The tray is the lower part of a drone's battery pack, which slides in from the tail by hand. Datum, pack home: x right, y to the nose, z up from the ground.

- Bay: half width 14.4 above z = 14.5, roof z = 26.9, contacts' bosses from y = 20.1, tail face y = -55.9.
- Below it a trough, half width 8.3, runs to y = -14. Its floor, z = 7.8 to 8.7, is open from the tail to y = -41.5, and over x = ±3 from y = -39.1 to -36.0.
- The pack must lock home and release to one thumb, under 5 N.
- It holds a 25 x 42 x 7.5 mm cell and a 25.8 x 16.8 mm board at z = 20.4.
- Sockets open in front (9.4 x 4.4 mm, x = 0) and on the right (8 x 3 mm, y = 9).
- A lid closes it at z = 25.75, with 1.7 mm screws at (9.6, -49) and (-9.6, 15.5).

The shell's floor leaves a bar between its two openings, and that bar is what the pack can lock on. So the latch is part of the tray: an ABS tongue 8 mm wide, 2.2 mm thick and 27.5 mm long in the keel that fills the trough. Its barb drops behind the bar with a 0.8 mm hold, and a ramp lifts it on the way in.

A thumb near the tip lifts the barb clear with about 4 N. At the root that gives 4.2 x 24.5 / 6.45 = 16 MPa, low for ABS. Three ridges give the thumb grip through the open floor.

Walls are 0.9 mm, 0.2 mm clear of the bay at each side, and the nose is chamfered to find its way in. Ribs fence the cell and carry the board, and two posts take the lid's screws. The socket openings are notches in the rim that the lid closes, so the mould needs no slides.

CAD program (CadQuery, mm):

```python
"""Battery tray."""

from math import cos, radians, tan
import cadquery as cq

WALL = 0.9
FINE_DRAFT = 0.6  # walls, posts, ribs and bores
PLAY = 0.1  # between mouldings that only lie together
RUN = 0.2  # between mouldings that move
FAR = 160  # reach of a cut that passes right through
CORNER_R = 1.2
INSIDE_R = 0.4
TAIL_Y, TAIL_Z, TAIL_RAKE = -55.9, 26.7, 9  # the tail is longest at this height, and leans in above and below
TAIL_FLOOR = 7.8
BAY_FLOOR = 13.6
BODY_SCREW = 1.7
PILOT = 0.8
POST_D = 3.7
PACK_HALF, PACK_FRONT, PACK_FLOOR = 14.2, 20, BAY_FLOOR + WALL + PLAY
PACK_KEEL_HALF, PACK_KEEL_FRONT = 8.1, -19
PACK_LEAD_IN = (1.2, 0.5)  # long and high, above and below its nose
LATCH_HALF, LATCH_ROOT, LATCH_TIP, LATCH_T, LATCH_SLOT = 4, -21, -48.5, 2.2, 1
BARB_Y = -39
BARB_L = 2.2
BARB_H = 1
BARB_HALF = 2.5
CELL_Y = -42
LID_T = 0.95
LID_SCREWS = ((9.6, -49), (-9.6, 15.5))
SOCKET = (9.4, 6.5, 4.4)
USB_Y = 9
USB_OPENING = (8, 3)
BOARD_T = 0.8
CHARGE_HALF = 12.9
CHARGE_Y = (2, 18.8)
CHARGE_Z = 20.4
CHARGE_TOP = CHARGE_Z + BOARD_T
LID_Z = TAIL_Z - LID_T
KEEL_FLOOR = TAIL_FLOOR + WALL + RUN


def lean(height, draft=FINE_DRAFT):
    return height * tan(radians(draft))


def rectangle(x0, x1, y0, y1, z):
    return cq.Wire.makePolygon([cq.Vector(x, y, z) for x, y in ((x0, y0), (x1, y0), (x1, y1), (x0, y1))], close=True)


def drafted(x0, x1, y0, y1, z0, z1, true_at, draft=FINE_DRAFT, inset=0, radius=0):
    """A prism that has its outline at one height and narrows upward (downward with a negative draft)."""
    sections = []
    for z in (z0, z1):
        by = inset + lean(z - true_at, draft)
        section = rectangle(x0 + by, x1 - by, y0 + by, y1 - by, z)
        if radius:
            section = section.fillet2D(radius, section.Vertices())
        sections.append(section)
    return cq.Workplane(obj=cq.Solid.makeLoft(sections, True))


def rib(x0, x1, y0, y1, root, tip):
    """A rib with these sizes at its tip, thicker toward its root."""
    return drafted(x0, x1, y0, y1, root, tip, tip, FINE_DRAFT if tip > root else -FINE_DRAFT)


def post(at, root, tip, diameter):
    """A round post, or the core pin of a hole, with this diameter at its tip."""
    radii = diameter / 2 + lean(abs(tip - root)), diameter / 2
    way = cq.Vector(0, 0, 1 if tip > root else -1)
    return cq.Workplane(obj=cq.Solid.makeCone(*radii, abs(tip - root), cq.Vector(*at, root), way))


def brick(x0, x1, y0, y1, z0, z1):
    return cq.Workplane("XY").box(x1 - x0, y1 - y0, z1 - z0, centered=False).translate((x0, y0, z0))


def across(profile, half=FAR):
    """A side view drawn out to both sides."""
    return cq.Workplane("YZ").polyline(profile).close().extrude(half, both=True)


def pilot(at, mouth, depth, screw=BODY_SCREW):
    return post(at, mouth, mouth + depth, PILOT * screw - lean(abs(depth)))


def corner_r(inset):
    return max(CORNER_R - inset, INSIDE_R)


def behind_tail(inset):
    heights = (0, 60)
    face = [(TAIL_Y + inset / cos(radians(TAIL_RAKE)) - lean(z - TAIL_Z, TAIL_RAKE), z) for z in heights]
    return across([*face, (-FAR, heights[1]), (-FAR, heights[0])])


def pack_form(inset):
    form = drafted(-PACK_HALF, PACK_HALF, -60, PACK_FRONT, PACK_FLOOR + inset, TAIL_Z + inset, TAIL_Z, -FINE_DRAFT, inset, corner_r(inset))
    if inset:
        form = form.edges("<Z").fillet(INSIDE_R - PLAY)
    keel = drafted(-PACK_KEEL_HALF, PACK_KEEL_HALF, -59, PACK_KEEL_FRONT, KEEL_FLOOR + inset, PACK_FLOOR + 2, PACK_FLOOR, -FINE_DRAFT, inset)
    form = form.union(keel).cut(behind_tail(inset))
    if not inset:
        run, rise = PACK_LEAD_IN
        for z, way in ((PACK_FLOOR, 1), (TAIL_Z, -1)):
            form = form.cut(across([(PACK_FRONT - run, z), (PACK_FRONT, z), (PACK_FRONT, z + way * rise)]))
    return form


def pack_notches():
    """Openings for the blade socket and the micro-USB B socket; the lid closes them from above."""
    return [rib(-SOCKET[0] / 2 - PLAY, SOCKET[0] / 2 + PLAY, PACK_FRONT - 2, PACK_FRONT + 1, TAIL_Z + 1, CHARGE_TOP),
            rib(PACK_HALF - 2, PACK_HALF + 1, USB_Y - USB_OPENING[0] / 2, USB_Y + USB_OPENING[0] / 2, TAIL_Z + 1, CHARGE_TOP - 0.25)]


def lid_zone():
    return brick(-FAR, FAR, TAIL_Y + 1.6, FAR, LID_Z, TAIL_Z + 5)


def lid_posts():
    """Place and top of the posts that the lid is screwed to; the front one carries the charge board."""
    return list(zip(LID_SCREWS, (CHARGE_TOP, CHARGE_Z)))


def make_battery_tray():
    ribs = (
        rib(CHARGE_HALF - 1.2, PACK_HALF, CHARGE_Y[0] + 1, CHARGE_Y[0] + 1 + WALL, PACK_FLOOR, CHARGE_Z)
        .union(rib(3.5, 3.5 + WALL, CHARGE_Y[1] - 1, PACK_FRONT, PACK_FLOOR, CHARGE_Z))
        .union(rib(8, PACK_HALF, CHARGE_Y[0] - PLAY - 1, CHARGE_Y[0] - PLAY, PACK_FLOOR, CHARGE_TOP + 0.5))
        .union(rib(9, PACK_HALF, CELL_Y - 0.6 - WALL, CELL_Y - 0.6, PACK_FLOOR, CHARGE_TOP))
        .mirror("YZ", union=True)
        .union(rib(CHARGE_HALF - 1.2, PACK_HALF, CHARGE_Y[1] - 2.5 - WALL, CHARGE_Y[1] - 2.5, PACK_FLOOR, CHARGE_Z))
    )
    for at, top in lid_posts():
        ribs = ribs.union(post(at, PACK_FLOOR, top, POST_D))
    ribs = ribs.intersect(pack_form(WALL / 2))

    heel = rib(-PACK_KEEL_HALF + 0.1, PACK_KEEL_HALF - 0.1, -59, LATCH_TIP - LATCH_SLOT - 1.5, KEEL_FLOOR + 0.3, TAIL_FLOOR)
    heel = heel.cut(behind_tail(0))

    tray = (
        pack_form(0)
        .union(heel)
        .cut(pack_form(WALL))
        .union(ribs)
        .union(brick(-LATCH_HALF, LATCH_HALF, LATCH_TIP, PACK_KEEL_FRONT - WALL / 2, KEEL_FLOOR, KEEL_FLOOR + LATCH_T))
        .cut(lid_zone())
    )
    for notch in pack_notches():
        tray = tray.cut(notch)
    for at, top in lid_posts():
        tray = tray.cut(pilot(at, top, PACK_FLOOR + WALL - top))

    # frees the latch
    slot = brick(-LATCH_HALF - LATCH_SLOT, LATCH_HALF + LATCH_SLOT, LATCH_TIP - LATCH_SLOT, LATCH_ROOT, TAIL_FLOOR, TAIL_FLOOR + 4)
    slot = slot.cut(brick(-LATCH_HALF, LATCH_HALF, LATCH_TIP, LATCH_ROOT, TAIL_FLOOR, TAIL_FLOOR + 4))
    tray = tray.cut(slot)

    barb = [(BARB_Y, KEEL_FLOOR + 0.2), (BARB_Y, KEEL_FLOOR - BARB_H), (BARB_Y + 0.6, KEEL_FLOOR - BARB_H), (BARB_Y + BARB_L + 0.4, KEEL_FLOOR + 0.2)]
    tray = tray.union(across(barb, half=BARB_HALF))
    for k in range(3):  # thumb grip
        y = LATCH_TIP + 0.5 + 2.2 * k
        tray = tray.union(brick(-LATCH_HALF + 0.5, LATCH_HALF - 0.5, y, y + 1, TAIL_FLOOR + 0.3, KEEL_FLOOR + 0.2))
    return tray


result = make_battery_tray()
```
